This part links a van's sliding door to its rail: it swivels on the door's bracket and carries the wheel and two guide rollers.

Datum: pivot axis at x = y = 0, middle plane z = 0.

- Pivot: two flanged bushes, 12 mm outside, 8 mm seated, flanges 1 mm thick, between ears 37 mm apart with 0.15 mm play a side. Spring coils surround the pivot from z = 9.4 to 16.8 mm on both sides, closing to 20.9 mm bore.
- Guide pins along z at (-50, -70.5) and (0, -70.5); stop pin at (-6.8, 18.8). Each enters from the lower face, with an 8 mm root, 10 mm long, and a 6 mm tail.
- Wheel 26 x 9.5 mm, centred at (-25, -67). Its axle, along y, has an M8 x 1 tail 10 mm long and a 12 mm seat at y = -56.5.
- A 20 mm thick body edge enters from +x between pivot and wheel.
- 400 N along z at the wheel, 600 N proof.
- Road salt. 50,000 a year.

The body edge rules out a straight link, so the arm is a hook with about 33 mm between eye and fork. The wheel's load bends the hook's neck sideways: 400 N at about 50 mm is 20 N m. A section of about 21 x 15 mm holds that to 25 MPa, and 15 mm also gives the axle's thread enough metal around it.

At 50,000 a year I forge it in C45, parted at mid thickness, with 5° of draft and 1 mm edge radii. Bosses on both faces bring the eye to 34.7 mm: the 37 mm gap less two flanges and the play. This puts the bushes far apart against tilting. The bosses are 18.5 mm at their ends and stay inside the tightened coils.

The fork's tips hold the guide pins, with the axle's spot face between them. A lobe beside the eye takes the stop pin. The pin holes step from 8 to 6 mm. Only boss ends, holes and axle seat are machined; the rest is painted as forged.

The part in FreeCAD (millimetres):

```python
"""Arm."""

import math

import FreeCAD as App
import Part
from FreeCAD import Vector

SHEET = 4
HALF_H = 22.5
INNER_H = HALF_H - SHEET
REST = 14
ARM_T, FORGE_DRAFT = 15, 5
EDGE_R = 1  # the forging's edges are round
FLASH_T, FLASH_W = 0.8, 0.15  # what trimming leaves along the parting line
EYE_R, TIP_R = 13, 7
BOSS_D, BOSS_ROOT_R = 18.5, 1.3  # a boss on each face of the eye carries a bush and centres a coil
REACH, GUIDE_GAP, FORK_Y = 70.5, 50, -57.5
GUIDES = [(-GUIDE_GAP, -REACH), (0, -REACH)]
STOP_R = 20
STOP_ANGLE = 124
LOBE_R = 8.5
STOP_AT = (STOP_R * math.cos(math.radians(STOP_ANGLE - REST)), STOP_R * math.sin(math.radians(STOP_ANGLE - REST)))
ROOT_D, ROOT_L, TAIL_D = 8, 10, 6
BUSH_D = 12
BUSH_T = 1
END_PLAY = 0.15  # between each bush's flange and its ear
BOSS_Z = INNER_H - END_PLAY - BUSH_T
BEARING_W = 6
ROLLER_Y = -67
AXLE_D, AXLE_PITCH, AXLE_TAIL_L = 8, 1, 10  # M8 x 1 with a locking patch, tightened to 16 N m
SEAT_D, SEAT_Y, AXLE_MOUTH_D = 12, -56.5, 9.4  # spot face and countersink for the axle
TAP_L, AXLE_HOLE_L = AXLE_TAIL_L + 1.5 * AXLE_PITCH, AXLE_TAIL_L + 3 * AXLE_PITCH
COLLAR_L = SEAT_Y - ROLLER_Y - BEARING_W / 2

ORIGIN, UP = Vector(0, 0, 0), Vector(0, 0, 1)


def rounded(corners):
    """The edges along corners (x, y, radius), the first and last of them sharp."""
    edges = []
    here = Vector(corners[0][0], corners[0][1], 0)
    for before, (x, y, radius), after in zip(corners, corners[1:], corners[2:] + corners[:1]):
        corner = Vector(x, y, 0)
        if radius == 0:
            edges.append(Part.LineSegment(here, corner).toShape())
            here = corner
            continue
        back = (Vector(before[0], before[1], 0) - corner).normalize()
        ahead = (Vector(after[0], after[1], 0) - corner).normalize()
        half = back.getAngle(ahead) / 2
        start = corner + back * (radius / math.tan(half))
        middle = corner + (back + ahead).normalize() * (radius / math.sin(half) - radius)
        end = corner + ahead * (radius / math.tan(half))
        edges.append(Part.LineSegment(here, start).toShape())
        edges.append(Part.Arc(start, middle, end).toShape())
        here = end
    return edges


def turned(corners):
    """A solid of revolution about z from corners (r, z, radius)."""
    face = Part.Face(Part.Wire(rounded(corners + corners[:1])))
    return face.revolve(ORIGIN, Vector(0, 1, 0), 360).rotated(ORIGIN, Vector(1, 0, 0), 90)


def arm_outline():
    """The arm at its parting line."""
    left, lobe_x, lobe_y = -GUIDE_GAP, STOP_AT[0] - LOBE_R, STOP_AT[1] + LOBE_R

    # a fillet joins the throat to the eye
    fillet = 4
    ahead = (Vector(-10, -2, 0) - Vector(-35.5, -18, 0)).normalize()
    side = Vector(ahead.y, -ahead.x, 0)
    across = Vector(-10, -2, 0).dot(side) + fillet
    centre = side * across - ahead * math.sqrt((EYE_R + fillet) ** 2 - across ** 2)
    to_eye = centre * (-1 / (EYE_R + fillet))
    start, end = centre - side * fillet, centre + to_eye * fillet
    middle = centre + (to_eye - side).normalize() * fillet

    tips = [Part.Arc(Vector(x - TIP_R, y, 0), Vector(x, y - TIP_R, 0), Vector(x + TIP_R, y, 0)).toShape()
            for x, y in GUIDES]
    return (
        rounded([(EYE_R, 0, 0), (EYE_R, 5, 12), (STOP_AT[0] + 5, lobe_y, LOBE_R), (lobe_x, lobe_y, LOBE_R), (lobe_x, EYE_R, 3),  # lobe
                 (-27, EYE_R, 28), (-52, -1.5, 26), (-56, -26.5, 10), (-52, -37, 12), (left - TIP_R, -66, 30),  # back
                 (left - TIP_R, -REACH, 0)])
        + [tips[0]]
        + rounded([(left + TIP_R, -REACH, 0), (left + TIP_R, FORK_Y, 6), (-TIP_R, FORK_Y, 3), (-TIP_R, -REACH, 0)])  # fork
        + [tips[1]]
        + rounded([(TIP_R, -REACH, 0), (TIP_R, -68, 20), (8.5, -46.5, 16),
                   (-19, -46, 7), (-35.5, -18, 7), (start.x, start.y, 0)])  # throat
        + [Part.Arc(start, middle, end).toShape(),
           Part.Arc(end, Vector(0, -EYE_R, 0), Vector(EYE_R, 0, 0)).toShape()]
    )


def arm_forging(stock=0):
    """With that much stock on the end of each boss."""
    lean, top = math.tan(math.radians(FORGE_DRAFT)), BOSS_Z + stock
    root = BOSS_D / 2 + (BOSS_Z - ARM_T / 2) * lean
    boss = turned([(0, 0, 0), (root + BOSS_ROOT_R, 0, 0), (root + BOSS_ROOT_R, ARM_T / 2, 0), (root, ARM_T / 2, BOSS_ROOT_R),
                   (BOSS_D / 2 - stock * lean, top, stock), (0, top, 0)])

    # the drafted side and its round edge follow the outline
    section = Part.Wire(rounded([(0, 0, 0), (ARM_T / 2 * lean, ARM_T / 2, EDGE_R), (ARM_T / 2, ARM_T / 2, 0)])[:2])
    outline = arm_outline()
    faces = []
    for edge in outline:
        start, end = edge.valueAt(edge.FirstParameter), edge.valueAt(edge.LastParameter)
        along = edge.tangentAt(edge.FirstParameter)
        side = section.copy()
        side.Placement = App.Placement(start, App.Rotation(UP.cross(along), UP, along))
        if isinstance(edge.Curve, Part.Circle):
            angle = math.degrees(edge.LastParameter - edge.FirstParameter)
            faces += side.revolve(edge.Curve.Center, edge.Curve.Axis, angle).Faces
        else:
            faces += side.extrude(end - start).Faces
    rim = [edge for face in faces for edge in face.Edges if edge.BoundBox.ZMin > ARM_T / 2 - 0.01]
    faces.append(Part.Face(Part.Wire(Part.sortEdges(rim)[0])))
    faces.append(Part.Face(Part.Wire(outline)))
    half = Part.makeSolid(Part.Shell(faces)).fuse(boss)
    return half.fuse(half.mirror(ORIGIN, UP))


flash = (
    Part.Face(Part.Wire(arm_outline()))
    .makeOffset2D(FLASH_W)
    .translated(Vector(0, 0, -FLASH_T / 2))
    .extrude(Vector(0, 0, FLASH_T))
)
arm = arm_forging().fuse(flash).removeSplitter()


def countersink(diameter, angle, at, direction):
    """A cone that narrows from its mouth to a point."""
    depth = diameter / 2 / math.tan(math.radians(angle / 2))
    return Part.makeCone(diameter / 2, 0, depth, at, direction)


arm = arm.cut(Part.makeCylinder(BUSH_D / 2, 2 * BOSS_Z, Vector(0, 0, -BOSS_Z)))
for z, direction in ((BOSS_Z, -UP), (-BOSS_Z, UP)):
    arm = arm.cut(countersink(BUSH_D + 2 * BUSH_T, 90, Vector(0, 0, z), direction))

for x, y in (*GUIDES, STOP_AT):
    arm = arm.cut(Part.makeCylinder(TAIL_D / 2, ARM_T, Vector(x, y, -ARM_T / 2)))
    arm = arm.cut(Part.makeCylinder(ROOT_D / 2, ROOT_L, Vector(x, y, -ARM_T / 2)))
    arm = arm.cut(countersink(ROOT_D, 118, Vector(x, y, ROOT_L - ARM_T / 2), UP))

seat, inward = Vector(-GUIDE_GAP / 2, SEAT_Y, 0), Vector(0, 1, 0)
arm = arm.cut(Part.makeCylinder(SEAT_D / 2, COLLAR_L, seat, -inward))
arm = arm.cut(Part.makeCylinder(AXLE_D / 2, TAP_L, seat, inward))
arm = arm.cut(countersink(AXLE_MOUTH_D, 90, seat, inward))
arm = arm.cut(Part.makeCylinder((AXLE_D - AXLE_PITCH) / 2, AXLE_HOLE_L, seat, inward))

result = arm
Part.show(result)
```
